This is the flat centre piece of a small folding quadcopter, 3,000 a year. From its centre, four arms hinge on tangent axes at 33 mm radius, at 45° to x, in its mid-plane. They swing by hand between hanging and level and must hold lightly at both.

Each arm has two plywood side plates, 2 mm thick, 28 mm apart between centres, joined after hooking on. Each ends in a 16 mm round eye with a 5.6 mm hole, where two opposite corners stand 1 mm from the centre lines. Its rim has a notch for each position, 1.5 mm deep with one sloping flank. An electronics case above sends down two 4 mm pegs at x ±17, two hooks 8 mm wide with 0.7 mm inward barbs, inner faces at y ±15.1, and a 6.4 by 3.2 mm socket at y 20.2. The hooks hold a battery cradle, 29.8 mm wide, against the underside, and the pegs place it. An open arm may be knocked upward with 4 N, 82 mm from its hinge.

Hinges, catches and case mounts can all be cut into one outline, so I laser it from 2 mm plywood, 80 mm across. The thickness suits the corners in the eyes: they meet a 2 mm pin's faces squarely at both ends of the swing.

Each pin is 5 mm wide, so its 5.4 mm diagonal turns in the 5.6 hole. It tapers to a point, which lets a side plate hook on askew. Behind each pin a shoulder, 0.1 mm clear of the plate, keeps it in place once the arm is joined. A ramp 1.3 by 1 mm lies in the eye's notch as the catch, and a corner of the tongue between the plates stops a pinch after 1.3 mm.

Hexagons 3.9 mm across flats grip the round pegs on six lines. The weak spots are the necks beside the four windows, 2.8 and 3.5 mm wide. An upward knock bends them, and 4 N must be tested.

The model, in CadQuery:

```python
"""Ring. For each arm u runs outward from the ring's centre and v along the hinge, from the arm's middle.

Ribs are the arms' side plates; the module is the electronics case.
"""

import math

import cadquery as cq

PLY = 2  # measured on each batch of sheet; the shoulders and ramps beside the ribs follow it
DIAGONALS = (45, 135, 225, 315)
RIB_V = 14  # middle of each rib
EYE_R = 8
RING_R = 40
HINGE_R = 33
SIDE_PLAY = 0.1
PIN_WIDE = 5
PIN_FULL_V = 12.8  # the pin tapers from here, so that a rib can be hooked on askew
PIN_TIP, PIN_CHEEK = (0.7, 8.5), (1.7, 10.4)  # u from the hinge, v
TONGUE_U, TONGUE_V = 28.5, 8
LOCK_DEEP, LOCK_LAP = 1.3, 1  # a ramp of the ring in a rib's notch, along u and v; the rib presses on it, bent by 0.25
PINCH_U, PINCH_V = 27.3, 11.7  # a corner of the tongue that stops a squeezed rib
EYE_PLAY, NECK_R = 0.2, 1
END_WINDOW = (10, 26.3, 35)  # width, from, to
SIDE_WINDOW = (8.6, 22.2, 34)
WINDOW_R = 2
CELL = (43.6, 26.4, 9.6)
CRADLE_WALL = 1.2
CRADLE_PLAY = 0.5
BATTERY_SOCKET_Y = 20.2
BATTERY_SOCKET = (6.4, 3.2, 6.5)  # BT2.0 type
HOOK_T = 1
HOOK_WIDE = 8
HOOK_BARB = 0.7
HOOK_LEAN = 0.1
PILOT_X, PILOT_D, PILOT_GRIP = 17, 4, 0.1  # two hollow pegs, tight in the ring, that place module and cradle
CRADLE_IN = CELL[1] / 2 + CRADLE_PLAY
HOOK_Y = CRADLE_IN + CRADLE_WALL + 2 * HOOK_LEAN


def corners(body, *places):
    """The upright edges of a body that lie nearest to these places."""
    upright = body.edges("|Z")
    return body.newObject([upright.edges(cq.selectors.NearestToPointSelector((*p, PLY / 2))).val() for p in places])


def windows(places, length, width, radius):
    """Rounded rectangles, as deep as the sheet, centred on these places."""
    return cq.Workplane("XY").pushPoints(places).rect(length, width).extrude(PLY).edges("|Z").fillet(radius)


shoulder, pin_in, pin_out = RIB_V + PLY / 2 + SIDE_PLAY, HINGE_R - PIN_WIDE / 2, HINGE_R + PIN_WIDE / 2
rim, climb = HINGE_R - EYE_R, (LOCK_LAP + SIDE_PLAY) / LOCK_DEEP
ramp = [(rim - EYE_PLAY, shoulder - (LOCK_DEEP + EYE_PLAY) * climb), (rim + LOCK_DEEP, shoulder)]
stop = [(PINCH_U, PINCH_V), (rim - EYE_PLAY, PINCH_V - 2 * EYE_PLAY)]
tip, cheek = ((HINGE_R + u, v) for u, v in (PIN_TIP, PIN_CHEEK))

# room for one arm
bay = (
    cq.Workplane("XY")
    .polyline([(RING_R + 1, 0), (TONGUE_U, 0), (TONGUE_U, TONGUE_V), *stop, *ramp, (pin_in, shoulder), (pin_in, PIN_FULL_V), tip, cheek,
               (pin_out, PIN_FULL_V), (pin_out, shoulder), (RING_R + 1, shoulder)])
    .close()
    .extrude(PLY)
)
bay = corners(bay, *ramp).fillet(NECK_R)
bay = corners(bay, (TONGUE_U, TONGUE_V), *stop, tip).fillet(0.4)
bay = bay.mirror("XZ", union=True)

ring = cq.Workplane("XY").circle(RING_R).extrude(PLY)
for angle in DIAGONALS:
    ring = ring.cut(bay.rotate((0, 0, 0), (0, 0, 1), angle))

wide, start, end = SIDE_WINDOW
middle = (start + end) / 2
ring = ring.cut(windows([(middle, 0), (-middle, 0)], end - start, wide, WINDOW_R))
wide, start, end = END_WINDOW
middle = (start + end) / 2
ring = ring.cut(windows([(0, middle), (0, -middle)], wide, end - start, WINDOW_R))

# six flats grip each of the module's pilots
pilots = (
    cq.Workplane("XY")
    .pushPoints([(PILOT_X, 0), (-PILOT_X, 0)])
    .polygon(6, (PILOT_D - PILOT_GRIP) / math.cos(math.pi / 6))
    .extrude(PLY)
)
ring = ring.cut(pilots)

# for the module's hooks
hook_middle = HOOK_Y + (HOOK_T - HOOK_BARB) / 2
ring = ring.cut(windows([(0, hook_middle), (0, -hook_middle)], HOOK_WIDE + 1, HOOK_T + HOOK_BARB + 0.6, 0.6))

ring = ring.cut(windows([(0, BATTERY_SOCKET_Y)], BATTERY_SOCKET[0] + 0.8, BATTERY_SOCKET[1] + 0.8, 0.6))

result = ring
```
